Job: the moustache on the front leg of a small light-following robot. It should make the front plain from 2 m away.

The leg's outer face is flat and widens evenly from 1.8 mm at the foot to 21.2 mm at 16.8 mm up the slope. There it bends back, with an outer radius of 3 mm, into a level deck.

A beard of thin film is already on the leg. Its upper corners lie 13.9 mm up, from 4.6 to 6.2 mm either side of the centre line, and its top edge dips to 10.9 mm in the middle. Cover those corners and leave the dip open as a mouth.

The leg shakes lightly in use, indoors. A learner puts the piece on by hand. We need 10,000 a year.

To be seen from 2 m it should be wider than the leg, so the outline spans about 23 mm. Its tips stand 11.6 mm out, where the leg's edge is at 8.8 mm. The free tips break up the leg's straight sides, though their adhesive is left bare.

Self-adhesive PVC film of 0.15 mm is light and stiff enough for such short tips, and a steel-rule die cuts the curves.

The lower edge is 15.8 mm up in the middle and falls to 10 mm at 8 mm out. It covers the beard's corners by up to about 3.7 mm and leaves a 4.9 mm mouth on the centre line. The upper edge has a notch at 17.6 mm between two humps of 19.1 mm. Those humps pass the start of the bend, so the learner has to press them down over it.

The model, in FreeCAD:

```python
"""Moustache."""

import FreeCAD as App
import Part
from FreeCAD import Vector

FILM = 0.15
MOUSTACHE_TOP = ((0, 17.6), (1.2, 18.6), (2.9, 19.1), (5.3, 17.5), (6.6, 14.8), (7.7, 12.9), (9.1, 12.4), (10.4, 12.9), (11.3, 13.9))
MOUSTACHE_UNDER = ((11.6, 13.7), (11.2, 12.2), (10, 10.7), (8, 10), (5.5, 10.5), (3.3, 12.2), (1.8, 14.5), (0, 15.8))


def half_outline(side):
    """Edges of one half of the moustache, from top to under: side is 1 for +x, -1 for -x."""
    top = [Vector(side * x, y, 0) for x, y in MOUSTACHE_TOP]
    under = [Vector(side * x, y, 0) for x, y in MOUSTACHE_UNDER]
    top_curve = Part.BSplineCurve()
    top_curve.interpolate(top)
    under_curve = Part.BSplineCurve()
    under_curve.interpolate(under)
    return [
        top_curve.toShape(),
        Part.LineSegment(top[-1], under[0]).toShape(),
        under_curve.toShape(),
    ]


# out along the +x half, back along the -x half
outline = Part.Wire(half_outline(1) + half_outline(-1)[::-1])
sticker = Part.Face(outline).extrude(Vector(0, 0, FILM))

result = sticker
Part.show(result)
```
